Please design the grip for a clamp screw that laboratory staff turn between finger and thumb. The screw ends in a knurled stainless cylinder, 7.08 mm across and 5.5 mm long, and the grip has to stay on it for good. Take the knurl's inner end as datum: a clamp bar stands 1 mm behind it when the screw is tight, so the grip may not reach that far back. In front and around it there is free room. Tightening normally takes 0.6 N m, and 1 N m is the most anyone should apply. With the fingers 11 mm from the axis on either side, that is 1000 / 22 = 45 N each. The grip gets splashed with water, methanol, acetonitrile and ethanol, and works at 3 to 40 °C. Volume is 600 a year.

Acetal stands all four solvents and is tough enough to be pressed over a knurl, and moulding gives hub, wings and socket in one shot. Everything lies along one direction of pull, so the mould needs no slides. The outside tapers by 1 degree from the open end.

The socket is 7 mm wide, 0.08 mm under the knurl, and 5.5 mm deep. It is left straight, so that it grips over its whole length. The hub is 11.3 mm across at the mouth, which leaves a wall of about 2.1 mm round the socket, and a 2 mm floor closes it.

The wings span 28 mm, so fingers at 11 mm from the axis bear fully on them. They are 3.2 mm thick and 5.5 mm deep. At 1 N m the root, 5.35 mm inside the finger, sees 45 x 5.35 / 8.8 = 27 MPa, under half of what acetal bears before it yields.

The part in FreeCAD (millimetres):

```python
"""Wing."""

import math

import FreeCAD as App
import Part
from FreeCAD import Vector

DRAFT = 1
KNURL_D = 7
KNURL_L = 5.5
HUB_D = 11
HUB_L = 7.5
WING_SPAN = 28
WING_T = 3.2
WING_L = 5.5


def slot(x, r, z):
    """Slot outline at height z, with end arcs of radius r centred at -x and x."""
    return Part.Wire([
        Part.LineSegment(Vector(-x, -r, z), Vector(x, -r, z)).toShape(),
        Part.Arc(Vector(x, -r, z), Vector(x + r, 0, z), Vector(x, r, z)).toShape(),
        Part.LineSegment(Vector(x, r, z), Vector(-x, r, z)).toShape(),
        Part.Arc(Vector(-x, r, z), Vector(-x - r, 0, z), Vector(-x, -r, z)).toShape(),
    ])


slope = math.tan(math.radians(DRAFT))

hub_r = HUB_D / 2 + 0.15
hub = Part.makeCone(hub_r, hub_r - HUB_L * slope, HUB_L)
top_edges = [e for e in hub.Edges if e.CenterOfMass.z > HUB_L - 0.01]
hub = hub.makeFillet(1, top_edges)

end_x = (WING_SPAN - WING_T) / 2
end_r = WING_T / 2
wings = Part.makeLoft(
    [slot(end_x, end_r, 0), slot(end_x, end_r - WING_L * slope, WING_L)],
    True,  # solid
    True,  # ruled
)

wing = hub.fuse(wings).removeSplitter()
wing = wing.cut(Part.makeCylinder(KNURL_D / 2, KNURL_L))

result = wing
Part.show(result)
```
